- Function: fill the gap in the column that carries a dosing pump above a deck.
- Below it: a square tube, 90 mm outside, whose top is 49 mm above the deck.
- Above it: the pump's block, 90 mm square, whose underside is 82 mm above the deck.
- Through the middle hangs a motor, 57 mm square, on the column's axis.
- Four M5 bolts run from the block down to the deck, at ±38 mm from the axis in both directions. They clamp the column with up to 4 kN each.
- The pump's torque is 1.2 N m at most.
- Reagent splashes; the outside is in plain view.
- 25 a year.

With both neighbours 90 mm square and a 33 mm gap between them, this is a 33 mm length of 90 mm square tube. It is sawn from 6061 stock, and the two cuts are its only precise faces. They must be parallel or the pump will lean.

The bolts choose the wall. They stand 38 mm from the axis, so a 3 mm wall, with its inner face at 42 mm, leaves 1.5 mm beside each M5 shank. The motor has 13.5 mm all round for its lead and for air.

The section is 90² − 84² = 1,044 mm². Four bolts at 4 kN press it with 15 MPa, far below what 6061-T6 bears. The clamped joints carry the pump's torque by friction, so the riser needs no holes or screws of its own. Anodising keeps splashes from staining it.

The part in CadQuery (millimetres):

```python
"""Pump riser. Its lower face lies on z = 0, which is 49 mm above the deck; PUMP_SEAM and PUMP_Z are heights above the bench, 218 mm below the deck's top."""

import cadquery as cq

PUMP_SIZE = 90
PUMP_Z = (300, 346)
PUMP_WALL = 3
PUMP_SEAM = 267

high = PUMP_Z[0] - PUMP_SEAM

result = (
    cq.Workplane("XY")
    .rect(PUMP_SIZE, PUMP_SIZE)
    .rect(PUMP_SIZE - 2 * PUMP_WALL, PUMP_SIZE - 2 * PUMP_WALL)
    .extrude(high)
)
```
